- Lies over the air inlets in the floor of a mains-powered bath: air must pass, fingers must not.
- Origin at the middle of an oval plan; radii about x ±18; mm.
- Inlets: floor top at z 8, radius 77.5 to 95, from 149° round the rear to 79°.
- Posts at z 16 with M3 threads: (29,91), (±76,±49).
- Housing bosses press down at z 17.5 over posts at (±108,0) and (-30,-91); 3.9 screws pass through.
- A fuse holder stands on top: M3 screw at (23.5,-85), 3.2 peg at (35.5,-85).
- Mains and signal leads are tied down at radius 88, at -40, 40 and 142°.
- Free space: radius 69 to 103.
- Live parts above, so it must insulate and not feed a flame.
- 4,000 a year.

The job needs a flat insulating sheet with holes, so it is cut on a steel-rule die from flame-retardant polycarbonate, 1.5 mm thick. That fills the space between posts and housing bosses, and the housing screws clamp it there too.

- The band runs from radius 71 to 98, and so overlaps the inlets on both sides. It leaves slits of about 2 mm inside and 5 mm outside, which pass air but no finger.
- It runs from 135 degrees round the rear to 87 degrees, past the last inlet at each end, and is open at the front where there are none.
- Five 3.5 mm holes take its own screws, two more the fuse holder's screw and peg, and three 5 mm holes clear the housing screws.
- Three pairs of 4 mm holes, at radius 84 and 92, leave a bridge that a cable tie can loop round.

The part in FreeCAD (millimetres):

```python
"""Vent baffle. The black sheet behind the outer vents: air passes round its edge, a finger can't.
Drawn with its underside at z 0; in the bath that lies on the posts, at z 16."""

import FreeCAD as App
import Part
from FreeCAD import Vector
from math import copysign, cos, radians, sin

END = 18
LOW_SCREWS = [(108, 0), (-108, 0), (-30, -91)]
BLOCK_AT = (29.5, -85)
POLE_X = 6
POLES = [(BLOCK_AT[0] + way * POLE_X, BLOCK_AT[1]) for way in (-1, 1)]
BAFFLE_R, BAFFLE_T, BAFFLE_ENDS, BAFFLE_SCREWS = (71, 98), 1.5, (87, 135), [(29, 91), *((x, y) for x in (-76, 76) for y in (-49, 49))]
BRIDGE_R, BRIDGE_ANGLES = 88, (-40, 40, 142)  # a cable tie goes round the web between two holes
BRIDGE_HOLES = [(copysign(END, cos(a)) + r * cos(a), r * sin(a)) for a in map(radians, BRIDGE_ANGLES) for r in (BRIDGE_R - 4, BRIDGE_R + 4)]
BAFFLE_HOLES = [*((5, at) for at in LOW_SCREWS), *((3.5, at) for at in BAFFLE_SCREWS + POLES), *((4, at) for at in BRIDGE_HOLES)]


def arc(x, r, start, end):
    return Part.makeCircle(r, Vector(x, 0, 0), Vector(0, 0, 1), start, end)


def on_round(r, angle):
    """The point at radius r and the angle, about the middle of the half round on that side."""
    a = radians(angle)
    return Vector(copysign(END, cos(a)) + r * cos(a), r * sin(a), 0)


right, left = BAFFLE_ENDS
r0, r1 = BAFFLE_R
outline = Part.Wire([
    arc(-END, r1, left, 270),
    Part.makeLine(Vector(-END, -r1, 0), Vector(END, -r1, 0)),
    arc(END, r1, -90, right),
    Part.makeLine(on_round(r1, right), on_round(r0, right)),
    arc(END, r0, -90, right),
    Part.makeLine(Vector(END, -r0, 0), Vector(-END, -r0, 0)),
    arc(-END, r0, left, 270),
    Part.makeLine(on_round(r0, left), on_round(r1, left)),
])
sheet = Part.Face(outline).extrude(Vector(0, 0, BAFFLE_T))
holes = [Part.makeCylinder(d / 2, BAFFLE_T, Vector(x, y, 0)) for d, (x, y) in BAFFLE_HOLES]

result = sheet.cut(holes)
Part.show(result)
```
